This gear turns a robot's arm about its own length, by 90° each way, with up to 4 N m. It bolts to the inner ring of a bearing: 20 mm bore, a face that may be touched out to 41 mm, and six M3 threads on a 14 mm radius. Behind the bearing's face, a fixed plate with a 44 mm hole extends for 6.4 mm. The pinion has 32 teeth of module 1, 20°, 6 mm wide; its axis is 58 mm away, and its teeth start 9.4 mm behind the bearing's face. On the plate's rear, at a 32 mm radius, stand two stop heads, 4.5 mm across and 2.5 mm high, 198° apart, and a 2 mm high magnetic switch, 159° from the middle between them, clockwise as seen from behind. Two leads pass through the centre in a bush made for a 13 mm hole. Dry indoor use, five a year.

The centre distance sets the teeth: 2 × 58 − 32 = 84. At 4 N m the tooth force is 4 / 0.042 = 95 N. On a 6 mm face that bends the tooth with about 95 / (6 × 0.43) = 37 MPa, far below what 7075-T6 carries, and aluminium keeps the 86 mm wheel light.

The blank is turned and then hobbed on its own pilot, so the teeth run true to the bearing. The pilot is 19.97 mm across and 3 mm long. A 38 mm hub, 15.5 mm long with the rim, touches only the inner ring and clears the plate's hole by 3 mm.

The toothed rim runs 3.1 mm behind the plate. That passes the switch by 1 mm, while a screw head on the rim still overlaps the plate's stops by 1.9 mm. They meet just beyond 90°. A magnet sits flush in the rim at the same 32 mm radius.

CAD program (CadQuery, mm):

```python
"""Roll gear."""

from math import acos, cos, degrees, pi, radians, sin, tan
import cadquery as cq

CLEAR = {2.5: 2.9, 3: 3.4, 4: 4.5, 5: 5.5, 6: 6.6}
LEAD_IN = 0.4
PILOT_PLAY = 0.03  # between a bearing and its pilot
SLEW_BORE = 20
SLEW_INNER_R = 14
SLEW_PILOT = 3
SLEW_BOSS = 38
CABLE_WAY = 13
MARK = (3, 3)
MODULE = 1
PRESSURE_ANGLE = 20
BACKLASH = 0.08
GEAR_W = 6
ROLL_TEETH = (84, 32)
ROLL_GEAR_L = 15.5


def polar(radius, angle):
    return radius * cos(radians(angle)), radius * sin(radians(angle))


ROLL_STOP_R = 32
ROLL_STOP_ANGLE = 51
ROLL_HOME = (32, 210)
GEAR_STOP = [polar(ROLL_STOP_R, -ROLL_STOP_ANGLE)]
GEAR_MARK = polar(ROLL_HOME[0], -ROLL_HOME[1])


def gear_outline(teeth):
    pitch_r = MODULE * teeth / 2
    base, tip, root = pitch_r * cos(radians(PRESSURE_ANGLE)), pitch_r + MODULE, pitch_r - 1.25 * MODULE
    involute = lambda r: tan(acos(min(base / r, 1))) - acos(min(base / r, 1))
    half = lambda r: degrees((pi * MODULE / 2 - BACKLASH) / (2 * pitch_r) + involute(pitch_r) - involute(r))
    radii = [root + 0.35 * MODULE + (tip - root - 0.35 * MODULE) * k / 4 for k in range(5)]
    foot = half(radii[0]) + degrees(0.25 * MODULE / root)
    outline = cq.Workplane("XY").moveTo(*polar(root, -foot))
    for k in range(teeth):
        at, step = 360 * k / teeth, 360 / teeth
        rise, fall = ([polar(root, at + s * foot), *[polar(r, at + s * half(r)) for r in radii]] for s in (-1, 1))
        outline = (
            outline.spline(rise[1:], includeCurrent=True)
            .threePointArc(polar(tip, at), fall[-1])
            .spline(fall[-2::-1], includeCurrent=True)
            .threePointArc(polar(root, at + step / 2), polar(root, at + step - foot))
        )
    return outline.close()


def magnet_hole():
    d = MARK[0] + 0.1
    return (
        cq.Workplane("XZ")
        .polyline([(0, 0), (d / 2, 0), (d / 2, MARK[1]), (0, MARK[1] + 0.3 * d)])
        .close()
        .revolve(360, (0, 0, 0), (0, 1, 0))
    )


gear = gear_outline(ROLL_TEETH[0]).extrude(GEAR_W).translate((0, 0, ROLL_GEAR_L - GEAR_W))
boss = cq.Workplane("XY").circle(SLEW_BOSS / 2).extrude(ROLL_GEAR_L)
spigot = (
    cq.Workplane("XY")
    .circle((SLEW_BORE - PILOT_PLAY) / 2)
    .extrude(-SLEW_PILOT)
    .faces("<Z")
    .chamfer(LEAD_IN)
)

result = (
    gear.union(boss)
    .union(spigot)
    .cut(magnet_hole().translate((*GEAR_MARK, ROLL_GEAR_L - GEAR_W)))
    .faces(">Z")
    .workplane(origin=(0, 0, ROLL_GEAR_L))
    .cskHole(CABLE_WAY, CABLE_WAY + 2 * LEAD_IN, 90)
    .pushPoints(GEAR_STOP)
    .hole(2.5, GEAR_W)
    .polarArray(SLEW_INNER_R, 0, 360, 6)
    .hole(CLEAR[3], ROLL_GEAR_L)
)
```
